Design the metal part of a cabinet key. Everything is measured from the shoulder that stops on the lock's 11 mm round face.

- Keyway: 21.3 mm deep, 6.6 x 2.4 mm at the mouth and 6.4 x 2.2 mm at the bottom. A rib of 0.75 mm radius stands 0.65 mm into it on one flat side, 0.7 mm off centre, toward the key's back. Seen from the head with the key's back up, that is the right side.
- Five wafers at 3, 6, 9, 12 and 15 mm, each 0.8 mm thick. This code wants the front edge lowered by 0, 0.7, 1.4, 0.7 and 0 mm; other codes mix the same three depths freely.
- Plastic head, moulded on: 21 mm wide, 4 mm thick, starting 7 mm behind the shoulder. Its ring hole begins 21.8 mm behind.

The key rides in pockets and is used daily. Two per lock make 200,000 a year.

Because codes differ but the outline doesn't, one blank is stamped from 2 mm brass for all of them. The groove and the code are then milled, and the blade is tumbled and nickel plated for the pocket.

The blade is 6.2 mm wide and 21 mm long, so the shoulder lands before the tip does. The neck is 9 mm wide, more than the keyway, which makes the shoulder. The tip is rounded to find the keyway and lift the wafers.

Each cut has a 1 mm flat, wider than a wafer, leaving 2 mm between flats. One step then rises at 19°, and the largest change between cuts, 1.4 mm, at 35°. A deepest cut at the fifth wafer has only 1.5 mm to rise before the tip, so it rises at 43°, about as steep as the tip's own slope. Wafers ride over all of these when the key is pulled.

The groove has a 1 mm radius and is 0.7 mm deep, 0.6 mm off centre, clear of the rib. Inside the head the blade widens to 16 mm, which anchors it, and ends 1.8 mm before the ring hole.

The model, in CadQuery:

```python
"""Key blade."""

import cadquery as cq

WAFER_PITCH = 3
CODE_STEP, CODE = 0.7, [0, 1, 2, 1, 0]  # depths of the key's cuts from shoulder to tip; one code of many
BLADE_L, BLADE_W, BLADE_T, NECK_W, NECK_L = 21, 6.2, 2, 9, 7
KEYWAY_X, GROOVE_R, GROOVE_DEPTH, GROOVE_START = 0.6, 1, 0.7, -3
EYE_X = -23.5


def rounded(corners):
    """A face from corners (x, y, radius)."""
    points = [c[:2] for c in corners]
    sketch = cq.Sketch().polygon([*points, points[0]])
    for x, y, radius in corners:
        if radius:
            sketch = sketch.reset().vertices(cq.selectors.NearestToPointSelector((x, y, 0))).fillet(radius)
    return sketch.reset()


def bitting():
    """Corners of the key's cuts, from shoulder to tip."""
    cuts = [(WAFER_PITCH * (k + 1) + land, code * CODE_STEP - BLADE_W / 2) for k, code in enumerate(CODE) for land in (-0.5, 0.5)]
    return [(0.5, -BLADE_W / 2), *cuts, (BLADE_L - 4, -BLADE_W / 2)]


def blank_outline():
    back, neck, tang = BLADE_W / 2, NECK_W / 2, EYE_X + 3.5
    return [(0, -neck, 0.5), (0, -back, 0.3), (BLADE_L - 3.5, -back, 2), (BLADE_L, 0, 1.5), (BLADE_L, 1.6, 0.5),
            (BLADE_L - 2.5, back, 2), (0, back, 0.3), (0, neck, 0.5), (-NECK_L - 3, neck, 1), (-NECK_L - 4, 8, 1.5),
            (tang, 8, 1.5), (tang, -8, 1.5), (-NECK_L - 4, -8, 1.5), (-NECK_L - 3, -neck, 1)]


blank = cq.Workplane("XY").placeSketch(rounded(blank_outline())).extrude(BLADE_T / 2, both=True)
cuts = cq.Workplane("XY").polyline([*bitting(), (WAFER_PITCH, -NECK_W)]).close().extrude(BLADE_T, both=True)

groove_start = (GROOVE_START, KEYWAY_X, BLADE_T / 2 - GROOVE_DEPTH + GROOVE_R)
groove_end = cq.Workplane("XY", origin=groove_start).sphere(GROOVE_R)
groove = cq.Workplane("YZ", origin=groove_start).circle(GROOVE_R).extrude(2 * BLADE_L)

result = blank.cut(cuts).cut(groove_end).cut(groove)
```
